- Twenty clamp modules a year each need a permanent, readable identification on the frame.
- Place: a flat, level steel face, with 37 × 28 mm free beside the cylinder.
- Fixing points there: two holes 21 mm apart, centred on the plate's place, for grooved pins of 2.5 mm. The pins measure 2.7 over their ridges and have round heads of 4.4.
- No load beyond handling and wiping.
- Dry indoor air. The plate lies against zinc-plated steel.

A label only has to stay put and stay legible, so 1 mm aluminium sheet is enough, and it needs no coating in dry air. The outline and both holes are laser cut in one go, then tumbled to take off the burr.

The plate is 30 × 8 mm, well inside the free face. Its holes are 2.8 mm: the pins' ridges, 2.7 across, pass through and bite only in the steel below, while the 4.4 heads overlap the edge by 0.8 all round. From each hole to the plate's end 3.1 mm of metal remains. Between the heads there is 16.6 mm for the number. A blank plate would identify nothing, so each one has its module's number engraved after tumbling, 0.2 mm deep and 4 mm high. Five digits, each 2 mm wide, at 3 mm pitch take 14 mm, which leaves 1.3 to the head at either end. They are built of straight bars 0.4 wide, so the program needs no font, and NUMBER is set anew for each plate. The corners have a 0.5 radius.

The model, in OpenSCAD:

```openscad
// Number plate.

$fn = 96;

PLATE_LENGTH = 30;
PLATE_WIDTH = 8;
PLATE_THICK = 1;
PLATE_CORNER = 0.5;
PIN_SPAN = 21;
PIN_CLEAR = 2.8;

NUMBER = "00001"; // digits only; each module has its own
DIGIT_WIDTH = 2;
DIGIT_HIGH = 4;
DIGIT_PITCH = 3;
DIGIT_BAR = 0.4;
ENGRAVING = 0.2;

eps = 0.01;

// A digit's seven bars, clockwise from the top, the middle one last: place, width and height
ASIDE = (DIGIT_WIDTH - DIGIT_BAR) / 2;
ABOVE = (DIGIT_HIGH - DIGIT_BAR) / 2;
UPRIGHT = ABOVE + DIGIT_BAR;
BARS = [
    [0, ABOVE, DIGIT_WIDTH, DIGIT_BAR],            // a
    [ASIDE, ABOVE / 2, DIGIT_BAR, UPRIGHT],        // b
    [ASIDE, -ABOVE / 2, DIGIT_BAR, UPRIGHT],       // c
    [0, -ABOVE, DIGIT_WIDTH, DIGIT_BAR],           // d
    [-ASIDE, -ABOVE / 2, DIGIT_BAR, UPRIGHT],      // e
    [-ASIDE, ABOVE / 2, DIGIT_BAR, UPRIGHT],       // f
    [0, 0, DIGIT_WIDTH, DIGIT_BAR],                // g
];
DIGITS = ["abcdef", "bc", "abdeg", "abcdg", "bcfg", "acdfg", "acdefg", "abc", "abcdefg", "abcdfg"]; // 0 to 9

module outline() {
    difference() {
        offset(r = PLATE_CORNER)
            square([PLATE_LENGTH - 2 * PLATE_CORNER, PLATE_WIDTH - 2 * PLATE_CORNER], center = true);
        for (side = [-1, 1])
            translate([side * PIN_SPAN / 2, 0])
                circle(d = PIN_CLEAR);
    }
}

module digit(value) {
    bars = DIGITS[value];
    for (i = [0 : len(bars) - 1]) {
        bar = BARS[ord(bars[i]) - ord("a")];
        translate([bar[0], bar[1]])
            square([bar[2], bar[3]], center = true);
    }
}

module number() {
    for (place = [0 : len(NUMBER) - 1])
        translate([(place - (len(NUMBER) - 1) / 2) * DIGIT_PITCH, 0])
            digit(ord(NUMBER[place]) - ord("0"));
}

difference() {
    linear_extrude(height = PLATE_THICK)
        outline();
    // the number, between the pins' heads
    translate([0, 0, PLATE_THICK - ENGRAVING])
        linear_extrude(height = ENGRAVING + eps)
            number();
}
```
